Two 12 mm sight holes, 60 mm apart on the centreline of a beam's 65 mm wide mounting face, let a fitter look at the belt inside, and this piece keeps dust out of them between checks. Taking the point midway between the holes as datum, two T-slots for M3 slot nuts run along the beam 15 mm to each side, and a collar begins 60.5 mm away at one end. The beam hangs from cross-members close above, so the piece should stand up as little as possible; there is no load on it, and 300 a year are needed.

It only has to cover two holes and lie flat, so a plain sheet does. It is laser cut from 1.52 mm 5052 aluminium, tumbled and painted black. Thin sheet keeps it low on the mounting face, where the screw heads are then the highest point.

The plate is 120 x 38 mm with 2 mm corners. Its half length of 60 mm stops just short of the collar. Its width covers both T-slots, whose outer edges lie 18.1 mm from the centre.

Four 3.4 mm holes, 100 mm apart along the beam and 30 mm across, take M3 screws into slot nuts. The beam itself needs no threads for the cover, and the fitter has four screws to undo.

The model, in FreeCAD:

```python
"""Inspection cover."""

import FreeCAD as App
import Part
from FreeCAD import Vector

CLEAR = {3: 3.4, 4: 4.5, 5: 5.5}
SHEET = 1.52
BASE_SLOT_Y = 15
HATCH_L, HATCH_W = 120, 38
HATCH_SCREWS = [(x, y) for x in (-50, 50) for y in (-BASE_SLOT_Y, BASE_SLOT_Y)]
CORNER_R = 2

cover = Part.makeBox(HATCH_L, HATCH_W, SHEET, Vector(-HATCH_L / 2, -HATCH_W / 2, 0))
corners = [e for e in cover.Edges if e.BoundBox.ZLength > SHEET / 2]
cover = cover.makeFillet(CORNER_R, corners)

holes = [Part.makeCylinder(CLEAR[3] / 2, SHEET + 2, Vector(x, y, -1)) for x, y in HATCH_SCREWS]
cover = cover.cut(holes)

result = cover
Part.show(result)
```
